A kiln stand has a deck and a shelf, both flanged pans, joined at the corners by legs on casters. This leg serves the front right and rear left corners. Measure *a* inward from the inner face of the pans' side flanges, *b* rearward from the outer face of their front flanges, and *h* up from the caster plate.

- Front flanges start at a = 5.6, side flanges at b = 75.5. They span h = 14.5 to 62.5 and 199.5 to 247.5.
- 1/4 in screws, in 7.5 mm holes in the pans, at h = 37.5 and 222.5: through the front flanges at a = 15.6 and 54.6, through the side flanges at b = 90.5.
- Stay below h = 247.5, where the kiln sits.
- Caster plate 48 (a) x 67 (b), centred at a = 30.6, b = 40.5; 1/4 in screws at 25.4 x 54.
- 417 N at the wheel, twice that on an uneven floor, up to 22 mm off the plate's centre any way.
- Between the pans, keep the side open beyond b = 90 for a hose.
- Warm, damp fumes. 2,000 a year.

Screws on two faces at two heights suggest an angle, here folded from 2.66 mm zinc-coated steel. The front wing, 74 mm wide, lies outside the front flanges. The side wing stops short of the side flanges, and two straight tabs 38 mm high run on behind them to the third screws.

The leg is 246 mm tall, 1.5 mm below the kiln. Its 7.5 mm holes and equal ones in the pans allow 1.15 mm of shift, so it stays below.

A single flap from the side wing, with a 73 mm root and the wheel 51 mm away, would see 417 x 51 / (73 x 2.66² / 6) = 247 MPa, more than the 220 MPa I allow. So a flap folds in from each wing. They overlap, and the caster's own screws clamp them, without a weld. The upper flap tapers to 55 mm from the leg's corner, just past the caster's plate. The doubled load of an uneven floor needs a test. Foot holes are 8 mm so that both flaps line up.

The part in CadQuery (millimetres):

```python
"""Right leg. Origin: the outer corner, under the foot. The front wing runs to -x, the side wing to +y."""

import math

import cadquery as cq

DECK_T = 1.9  # 14 gauge
LEG_T = 2.66  # 12 gauge
RELIEF = 3  # width of a corner relief
CORNER_R = 3
BOLT_HOLE = 7.5  # for 1/4-20 screws; the play takes up the bends' tolerance
SIZE = 457  # 18 in
HALF = SIZE / 2
TAB_X = HALF - DECK_T  # inside of the side flanges, where the legs' tabs lie
DECK_Z = 311
SHELF_Z = 126
FRONT_BOLTS_X = (172, 211)
SIDE_BOLT_Y = 138
BOLT_DROP = 25  # below the pan's top
FRONT_WING, SIDE_WING = 74, 76
LEG_DROP = 1.5  # keeps the legs under the kiln's floor whatever the holes' play
LEG_X, LEG_Y = TAB_X, HALF + LEG_T  # outer corner
TAB_END = 106  # from the corner
TAB_HEIGHT = 38
RELIEF_END = SIDE_WING - 6
FOOT_W, FOOT_L = 55, 80  # along the front wing and the side wing
FLAP_START, FLAP_NOTCH_H = 7, 10  # the relief between the flaps, at the corner
UPPER_FLAP_Z = LEG_T + 0.1  # the front wing's flap lies on the side wing's
TAPER_START = 12  # the upper flap keeps the wing's width as far as the die reaches
FOOT_T = UPPER_FLAP_Z + LEG_T
FOOT_HOLE = 8  # wide enough for the two flaps' holes to line up across three bends
CASTER_H = 63.5
CASTER_X, CASTER_Y = 196, 188
PLATE_HOLES = (25.4, 54)  # the standard 1 x 2 1/8 in pattern
LEG_H = DECK_Z - LEG_DROP - CASTER_H
BOLTS_Z = [top - BOLT_DROP - CASTER_H for top in (SHELF_Z, DECK_Z)]  # above the leg's foot
TABS = [(z - TAB_HEIGHT / 2, z + TAB_HEIGHT / 2) for z in BOLTS_Z]
FOOT_HOLES = [(LEG_X - CASTER_X + i * PLATE_HOLES[0] / 2, LEG_Y - CASTER_Y + j * PLATE_HOLES[1] / 2)
              for i in (-1, 1) for j in (-1, 1)]  # in from the side wing and from the front wing


def folded(workplane, x, y, t):
    """Section of a sheet that is bent at the workplane's origin and reaches to x and to y."""
    s = math.copysign(t, x)
    return (
        workplane.moveTo(x, 0)
        .lineTo(2 * s, 0)
        .tangentArcPoint((0, 2 * t), relative=False)
        .lineTo(0, y)
        .lineTo(s, y)
        .lineTo(s, 2 * t)
        .tangentArcPoint((2 * s, t), relative=False)
        .lineTo(x, t)
        .close()
    )


def through_edges(piece, t):
    """The edges that run through the sheet's thickness."""
    return piece.edges().filter(lambda e: abs(e.Length() - t) < 0.01)


# the angle
leg = folded(
    cq.Workplane("XY", origin=(0, 0, FLAP_NOTCH_H)), -FRONT_WING, SIDE_WING, LEG_T
).extrude(LEG_H - FLAP_NOTCH_H)

# the tabs
tabs = (
    cq.Workplane("YZ")
    .pushPoints([((SIDE_WING + TAB_END) / 2, z) for z in BOLTS_Z])
    .rect(TAB_END - SIDE_WING, TAB_HEIGHT)
    .extrude(-LEG_T)
)

# the lower flap
lower_flap = folded(
    cq.Workplane("XZ", origin=(0, FOOT_L, 0)), -FOOT_W, TABS[0][0], LEG_T
).extrude(FOOT_L - FLAP_START)

# the upper flap
upper_flap = folded(
    cq.Workplane("YZ", origin=(-FRONT_WING, 0, UPPER_FLAP_Z)), FOOT_L, FLAP_NOTCH_H - UPPER_FLAP_Z, LEG_T
).extrude(FRONT_WING - FLAP_START)

# it narrows to the caster's plate
taper = (
    cq.Workplane("XY")
    .polyline([(-FRONT_WING, TAPER_START), (-FOOT_W, FOOT_L), (-FRONT_WING, FOOT_L)])
    .close()
    .extrude(FOOT_T)
)

# reliefs at the tabs' roots
reliefs = (
    cq.Workplane("YZ")
    .pushPoints([(RELIEF_END + SIDE_WING / 2, z) for z in (TABS[0][1] + RELIEF / 2, TABS[1][0] - RELIEF / 2)])
    .slot2D(SIDE_WING, RELIEF)
    .extrude(-LEG_T)
)

leg = leg.union(tabs).union(lower_flap).union(upper_flap).cut(taper).cut(reliefs)

# corners of the flaps, the tabs and the front wing's top
leg = through_edges(leg, LEG_T).edges("|Z or >Y or (|Y and >Z)").fillet(CORNER_R)

# roots of the flaps
flap_roots = cq.selectors.BoxSelector(
    (-FRONT_WING, 0, FLAP_NOTCH_H - 1), (0, FOOT_L + 1, TABS[0][0] + 1)
)
leg = through_edges(leg, LEG_T).edges(flap_roots).fillet(RELIEF / 2)

# bolt holes
leg = (
    leg.copyWorkplane(cq.Workplane("XZ"))
    .pushPoints([(x - LEG_X, z) for x in FRONT_BOLTS_X for z in BOLTS_Z])
    .circle(BOLT_HOLE / 2)
    .cutThruAll()
)
leg = (
    leg.copyWorkplane(cq.Workplane("YZ"))
    .pushPoints([(LEG_Y - SIDE_BOLT_Y, z) for z in BOLTS_Z])
    .circle(BOLT_HOLE / 2)
    .cutThruAll()
)

# the caster's holes
leg = (
    leg.copyWorkplane(cq.Workplane("XY"))
    .pushPoints([(-x, y) for x, y in FOOT_HOLES])
    .circle(FOOT_HOLE / 2)
    .cutThruAll()
)

result = leg
```
